Floor of a welding turntable's housing. Datum: the vertical axis and the plate's underside.

- Stands on four pads, 150 mm square, centred at ±225, ±225 mm. Each has an M10 thread 16 mm deep at ±258, ±258.
- Two 10 mm dowels stand 10 mm out of the pads, at (175, 175) and (-175, -175).
- Carries a welded wall of 6 mm steel, 450 mm across flats, with corners cut off by 50 mm.
- Two cable clips are held by M5 screws at (20, -88) and (88, -15).
- Cooling air for the motor comes from below, on the axis.
- The M10 screws must be reachable with the housing closed, and nothing may stand up outside the wall.
- Passes on about 4 kN downward and 1,000 N m of peak torque about the axis.
- 200 a year; spatter and water.

The pads reach out to 300 mm, so the plate is 600 mm square, laser-cut from S235 with its corners clipped 20 mm. The four M10 sit outside the wall, where a key reaches them from above. Their heads are sunk 10.5 mm; 16 mm of plate leaves 5.5 mm under each head, while 12 mm would leave 1.5. Peak torque puts 1,000/(4 x 0.365) = 0.7 kN on each screw.

Welding the wall on pulls the plate out of flat. I therefore cut it with stock underneath, and face it after welding and stress relief. The dowel features come in that same state: a round 10.2 mm hole at one corner, and at the other a 15 mm slot along the diagonal, so that two dowels never fight over their distance. Both have a 0.5 mm lead-in.

A 140 mm opening lets the air in, and two M5 threads take the clips.

CAD program (build123d, mm):

```python
"""Base plate."""

from build123d import *

CLEAR = {3: 3.4, 4: 4.5, 5: 5.5, 6: 6.6, 8: 9, 10: 11, 14: 15}
PIN_PLAY = 0.2
LEAD = 0.5  # lead-in of holes and small spigots
BASE = 600
BOLT_AT, BOLT_M = 258, 10
BOLT_SINK_D, BOLT_SINK = 17.5, 10.5  # the sunk screws in the corner holes
BASE_PIN_AT = 175
BASE_PIN_D = 10
BASE_SLOT_L = 15
BASE_SLOT_DEPTH = 12
BASE_T, BASE_CLIP = 16, 20
BASE_OPENING = 140  # for cooling air


def grid(dx, dy):
    """The four corners of a rectangle about the origin."""
    return [(i * dx / 2, j * dy / 2) for i, j in ((1, 1), (-1, 1), (-1, -1), (1, -1))]


POWER_CLIP_AT, ENCODER_CLIP_AT, CLIP_M = (20, -88), (88, -15), 5
FLIP = Rot(180, 0, 0)
DOWN = (Align.CENTER, Align.CENTER, Align.MAX)


def outline(points, plane=Plane.XZ):
    """A closed sketch through the points; on XZ it is the half section of a turned piece."""
    with BuildSketch(plane) as sketch:
        with BuildLine():
            Polyline(*points, close=True)
        make_face()
    return sketch.sketch


def clipped(w, h, clip):
    """The corners of a rectangle whose own corners are cut off at 45 degrees."""
    a, b = w / 2, h / 2
    return [(a, clip - b), (a, b - clip), (a - clip, b), (clip - a, b), (-a, b - clip), (-a, clip - b), (clip - a, -b), (a - clip, -b)]


def mouth(d):
    """The lead-in at the top of a hole."""
    with BuildPart() as cone:
        Cone(d / 2, d / 2 + LEAD, LEAD, align=DOWN)
    return cone.part


def at_height(places, z, turn=Rot()):
    return [Pos(x, y, z) * turn for x, y in places]


BASE_BOLTS, BASE_PINS = grid(2 * BOLT_AT, 2 * BOLT_AT), grid(2 * BASE_PIN_AT, 2 * BASE_PIN_AT)[::2]

with BuildPart() as plate:
    extrude(outline(clipped(BASE, BASE, BASE_CLIP), Plane.XY), BASE_T)
    Hole(BASE_OPENING / 2)
    with Locations(*at_height(BASE_BOLTS, BASE_T)):
        CounterBoreHole(CLEAR[BOLT_M] / 2, BOLT_SINK_D / 2, BOLT_SINK)
    with Locations(Pos(*BASE_PINS[0]) * FLIP):
        Hole((BASE_PIN_D + PIN_PLAY) / 2)
        add(mouth(BASE_PIN_D + PIN_PLAY), mode=Mode.SUBTRACT)
    with BuildSketch(), Locations(BASE_PINS[1]):
        SlotOverall(BASE_SLOT_L, BASE_PIN_D + PIN_PLAY, rotation=45)
    extrude(amount=BASE_SLOT_DEPTH, mode=Mode.SUBTRACT)
    chamfer(plate.edges(Select.LAST).group_by(Axis.Z)[0], LEAD)
    with Locations(POWER_CLIP_AT, ENCODER_CLIP_AT):
        Hole(CLIP_M / 2)

result = plate.part
```
